A spraying robot needs a floor for its batteries (22 kg, from y = 54 to 318 mm), its 13 litre tank and its pump group, between posts 267 mm apart and panels at y = -88.5 and 728.5; x is measured from the centreline to the right, seen from the front, and y rearward from the wheel axle. Cross tubes support it at y = -76, 90, 275, 445 and 716, the first, third and last with M5 threads at x = ±111. From above come M6 screws at (±88, 8) and M4 screws at (20, 337), (20, 553), (±38, 628), (±38, 670), (90, 602), (90, 678), (-119, 625) and (-57, 625), while a 50 mm tank sump at (-75, 490) and a bundle of leads at (-40, 341) pass through; spills must run off, bumps reach 3 g, and ten are made a year.

One flat sheet, laser-cut with all its holes, keeps every unit in place without a drilling jig. It measures 265 x 816 mm, which leaves 1 mm to the posts and 0.5 mm to the panels.

The batteries set the thickness. At 3 g they press with 647 N, of which about 454 N falls on the 185 mm span between two tubes. In 3 mm 5052 the stress is only 26 MPa and the sag about 0.9 mm. A 2 mm sheet would sag 3 mm.

The units are screwed down from above when the floor is already in the frame, so the M4 and M6 threads are clinch nuts pressed into 5.4 and 8.7 mm holes. Six 6 mm holes pass the M5 floor screws with some play. The sump has a 58 mm hole, 4 mm clear all round. A 22 mm hole takes a grommet for the leads, and four 8 mm holes round the pump group drain spills.

CAD program (OpenSCAD, mm):

```openscad
// Floor.

$fn = 96;

BODY_HALF = 160;
FRONT_Y = -90;
REAR_Y = 730;
SKIN = 1.5;
M5_CLEAR = 5.5;
TUBE = 25;
FRAME_HALF = BODY_HALF - SKIN;
CROSS_LEN = 2 * (FRAME_HALF - TUBE);
FRONT_POST_Y = FRONT_Y + SKIN + TUBE / 2;
REAR_POST_Y = REAR_Y - SKIN - TUBE / 2;
MID_POST_Y = [275, 525];
FLOOR_SCREW_X = 111;  // beside the battery tray
FLOOR_TUBE_Y = [FRONT_POST_Y, MID_POST_Y[0], REAR_POST_Y];
FLOOR_T = 3;
TRAY_SCREWS = [[-88, 8], [88, 8]];
TANK_L = 170;
TANK_Y = 445;
SUMP_AT = [-75, 490];
SUMP_D = 50;
TRAY_L = TANK_L + 8;
STRAP_X = 20;
STRAP_HALF = TRAY_L / 2 + 6;
STRAP_SCREW_Y = [for (s = [-1, 1]) TANK_Y + s * (STRAP_HALF + 13)];
STRAINER_AT = [-88, 625];
STRAINER_FEET = [[-31, 0], [31, 0]];
PUMP_AT = [0, 590];
PUMP_FEET = [for (x = [-38, 38], y = [38, 80]) [x, y]];
VALVES_AT = [90, 640];
VALVE_FEET = [[0, -38], [0, 38]];
FLOOR_DRAINS = [for (p = [[115, 560], [60, 692]], s = [-1, 1]) [s * p[0], p[1]]];
GROMMET_HOLE = 22;
FLOOR_WAY = [-40, 341];
SIDES = [-1, 1];

module holes(d, at) {
    for (p = at)
        translate(p)
            circle(d = d);
}

FLOOR_SCREWS = [for (y = FLOOR_TUBE_Y, s = SIDES) [s * FLOOR_SCREW_X, y]];

function shifted(at, points) = [for (p = points) at + p];

STRAP_SCREWS = [for (y = STRAP_SCREW_Y) [STRAP_X, y]];
UNIT_SCREWS = concat(
    shifted(PUMP_AT, PUMP_FEET),
    shifted(VALVES_AT, VALVE_FEET),
    shifted(STRAINER_AT, STRAINER_FEET)
);
FLOOR_NUTS = concat(STRAP_SCREWS, UNIT_SCREWS);
CLINCH_M4_HOLE = 5.4;
CLINCH_M6_HOLE = 8.7;
SUMP_HOLE = SUMP_D + 8;

module rounded_rectangle(size, r) {
    offset(r = r)
        square([size[0] - 2 * r, size[1] - 2 * r], center = true);
}

linear_extrude(height = FLOOR_T)
    difference() {
        translate([0, (FRONT_Y + REAR_Y) / 2])
            rounded_rectangle([CROSS_LEN - 2, REAR_Y - FRONT_Y - 2 * SKIN - 1], 4);
        holes(M5_CLEAR + 0.5, FLOOR_SCREWS);
        holes(CLINCH_M4_HOLE, FLOOR_NUTS);
        holes(CLINCH_M6_HOLE, TRAY_SCREWS);
        holes(SUMP_HOLE, [SUMP_AT]);
        holes(8, FLOOR_DRAINS);
        holes(GROMMET_HOLE, [FLOOR_WAY]);
    }
```
